A crane lifts an outdoor air conditioner by two eye bolts in its roof. Each bolt needs a strong thread, as the roof is only thin sheet.
- Eye bolt: M8 to DIN 580, with a 13 mm shank.
- The shank first passes the 1.2 mm roof and the 1.5 mm web of a steel channel under it, both with 9 mm holes.
- The part sits beneath the web, between the channel's legs, which are 33 mm apart inside. It is joined to the channel for good.
- Pull: 1000 N on each bolt, jerk included.
- The eye bolts may be removed after lifting. Rain must not then get into the casing through the thread.
- 800 are needed a year.

Placed under the channel, the boss is pulled against it by the lift. The load goes through the contact face, 1000 N / (π/4 × (18² - 9²)) = 5 MPa, and the weld only holds the boss in place and seals its edge.

After 2.7 mm of sheet, about 10 mm of the shank is left to engage. With half the thread's cylinder carrying, the shear is 1000 / (π × 6.6 × 10 / 2) = 10 MPa, far below what S235 bears. The thread is 14 mm deep, so the bolt can't bottom.

The hole is blind. The drill's point ends 19 mm down in a boss 22 mm long, and the 3 mm left keep rain from passing through the boss. The weld must run all round, or rain standing in the hole would creep out between boss and web. It can also creep between roof and web, which are only spot-welded together, so an M8 × 12 screw with a sealing washer must close each hole whenever its eye bolt is out.

It is sawn from 18 mm round bar, which leaves 5 mm of wall round the thread and 7.5 mm to each leg of the channel for welding. Drilling and tapping follow the weld, in a jig, so that heat can't distort the thread and it lines up with the holes above.

CAD program (build123d, mm):

```python
"""Lifting boss. Welded under the beam, which it pulls against; its thread is blind, so that no rain gets through it"""

from collections import namedtuple
from build123d import *

DOWN = (Align.CENTER, Align.CENTER, Align.MAX)
Tapped = namedtuple("Tapped", "d pitch depth drilled")
LIFT_BOSS = (18, 22)
LIFT_THREAD = Tapped(8, 1.25, 14, 17)


def turned(profile):
    """A solid of revolution about z, from (radius, z) points."""
    with BuildPart() as piece:
        with BuildSketch(Plane.XZ):
            Polygon(*profile, align=None)
        revolve(axis=Axis.Z)
    return piece.part


def tapped_hole(size):
    """A blind thread below z = 0, with the drill's run-out and point."""
    core = (size.d - size.pitch) / 2
    return turned([(0, -size.drilled - 0.6 * core), (core, -size.drilled), (core, -size.depth), (size.d / 2, -size.depth), (size.d / 2, 0), (0, 0)])


with BuildPart() as boss:
    Cylinder(LIFT_BOSS[0] / 2, LIFT_BOSS[1], align=DOWN)
    add(tapped_hole(LIFT_THREAD), mode=Mode.SUBTRACT)

result = boss.part
```
